A generator set drains its fuel, oil and coolant through the side of its base. This part joins a hose inside to a screw plug outside. Datum: the outer face of the base's side wall; "out" is away from the set.

- Plug: M16 × 1.5, thread 12 long, with a sealing collar 21 in diameter.
- The plug's seat lies 5 to 15 mm out, so that liquid falls clear of the wall.
- The wall is 3 thick, with an opening of 44.
- A steel plate behind the wall, from 18 to 24 mm in, has a 24.2 hole and must hold the part against the spanner's torque.
- Hose: bore 12, outside 19, with a clip 9 wide. It comes from inside and starts at least 27 mm in.
- Diesel, hot engine oil, or coolant at up to 0.9 bar; road dirt and rain outside.
- 1,200 a year.

The part needs a plug seat, a body that fits the plate and a hose tail, all on one axis, so it is turned from S235 bar. Mild steel also welds to the plate; zinc follows after welding.

The body is 24 in diameter. With a 1 mm chamfer, its end face keeps a flat of 22 for the 21 collar, and 4 mm of wall remains round the thread. The face stands 12 mm out. The thread is 15 deep for the plug's 12, and the core hole runs 4.5 further so that the tap has room.

The body ends 27 mm in, 3 mm behind the plate, which leaves a corner for the weld. From there the tail runs 23 mm: 12 in diameter, with a 12.6 bead near its tip. The 9 mm clip fits between bead and shoulder. The bore is 9, which leaves the tail a 1.5 wall.

The part in CadQuery (millimetres):

```python
"""Drain boss."""

import cadquery as cq

DRAIN_D = 24
DRAIN_OUT = 12
DRAIN_PORT = (16, 1.5)
DRAIN_THREAD = 15
DRAIN_TAIL = -27
DRAIN_HOSE = 12
TAIL_L = 23
TAIL_WALL = 1.5

(d, pitch), bore, floor = DRAIN_PORT, DRAIN_HOSE / 2 - TAIL_WALL, DRAIN_OUT - DRAIN_THREAD
tip = DRAIN_TAIL - TAIL_L
root_r = 0.4

boss = (
    cq.Workplane("XZ")
    .moveTo(bore, tip)
    # tail for the hose: lead-in, bead and shank
    .lineTo(DRAIN_HOSE / 2 - 0.6, tip)
    .lineTo(DRAIN_HOSE / 2 + 0.3, tip + 2.5)
    .lineTo(DRAIN_HOSE / 2 + 0.3, tip + 3.5)
    .lineTo(DRAIN_HOSE / 2, tip + 4.5)
    .lineTo(DRAIN_HOSE / 2, DRAIN_TAIL - root_r)
    .tangentArcPoint((DRAIN_HOSE / 2 + root_r, DRAIN_TAIL), relative=False)
    # boss
    .lineTo(DRAIN_D / 2 - 0.5, DRAIN_TAIL)
    .lineTo(DRAIN_D / 2, DRAIN_TAIL + 0.5)
    .lineTo(DRAIN_D / 2, DRAIN_OUT - 1)
    .lineTo(DRAIN_D / 2 - 1, DRAIN_OUT)
    # port
    .lineTo(d / 2, DRAIN_OUT)
    .lineTo(d / 2, floor)
    .lineTo((d - pitch) / 2, floor)
    .lineTo((d - pitch) / 2, floor - 3 * pitch)
    .lineTo(bore, floor - 3 * pitch - 1)
    .close()
    .revolve(360, (0, 0), (0, 1))
)

result = boss
```
